- Six of these rails run across a cabinet frame: two on the floor at its ends, two above them under the roof, and two more under the roof between.
- Each fits between flat steel faces 1,237 mm apart, which belong to corner posts or to lengthwise rails 30 mm square.
- The two on the floor lie over castor bolts. M8 tips come up level with the floor 556 mm either side of the rail's middle, 5.5 mm inboard of its centre line.
- A lifting-eye plate joins each end of the two upper end rails. The eye is 48.5 mm from the rail's end and 68.5 mm inboard of its side.
- Worst lift: two of four eyes carry 500 kg, 2,450 N each.
- Outdoor use, -20 to 50 °C.
- 200 cabinets a year take 1,200 rails.

All six places have the same length between faces, so one piece serves them all: S235 square tube, 30 x 30 x 2 mm, sawn square to 1,237 mm, welded in and powder coated with the frame.

**Why a tube.** The eye plate stands inboard of the rail and twists it as well as bending it. A closed section resists twist far better than an angle of the same weight. If one rail took a whole eye's load, the bending moment of 2,450 x 48.5 = 119 N m would give 64 MPa. The twist about its centre line, 2,450 x 83.5 = 205 N m, adds 65 MPa of shear: together some 130, against a yield of 235.

**Two 9 mm holes in the underside.** Welding shuts both ends, and heated air would otherwise blow out through the last seam. The holes sit 556 mm either side of the middle and 5.5 mm off centre, so on the floor they also clear the M8 bolt tips. Turned end for end, the same rail suits either end of the cabinet.

CAD program (FreeCAD, mm):

```python
"""Cross rail, drawn on end: its length runs along z from the middle, its underside faces +x, and inboard is -y."""

import FreeCAD as App
import Part
from FreeCAD import Vector

SKIN = 1.5
CLEARANCE = {3: 3.2, 4: 4.5, 5: 5.5, 6: 7, 8: 9, 10: 10.5, 12: 13.5, 16: 17, 22: 22.5}
LENGTH = 1200
WIDTH = 1300
TUBE = 30
TUBE_WALL = 2
TUBE_R = 3
INSIDE_L, INSIDE_W = LENGTH - 2 * SKIN, WIDTH - 2 * SKIN
POST_X = (INSIDE_L - TUBE) / 2
CASTOR_X, CASTOR_Y = 536, 592
CASTOR_HOLES = (84, 72)
CROSS_RAIL_VENTS = [(CASTOR_X + CASTOR_HOLES[0] / 2 - POST_X, way * (CASTOR_Y - CASTOR_HOLES[1] / 2)) for way in (-1, 1)]


def rounded_bar(width, radius, length):
    bar = Part.makeBox(width, width, length, Vector(-width / 2, -width / 2, -length / 2))
    corners = [e for e in bar.Edges if abs(e.BoundBox.ZLength - length) < 0.01]
    return bar.makeFillet(radius, corners)


def square_tube(length):
    outside = rounded_bar(TUBE, TUBE_R, length)
    inside = rounded_bar(TUBE - 2 * TUBE_WALL, TUBE_R - TUBE_WALL, length)
    return outside.cut(inside)


length = INSIDE_W - 2 * TUBE
vents = CROSS_RAIL_VENTS
size = CLEARANCE[8]

piece = square_tube(length)
for y, z in vents:
    # vents the tube while it is welded
    piece = piece.cut(Part.makeCylinder(size / 2, TUBE / 2, Vector(TUBE / 2, y, z), Vector(-1, 0, 0)))

result = piece
Part.show(result)
```
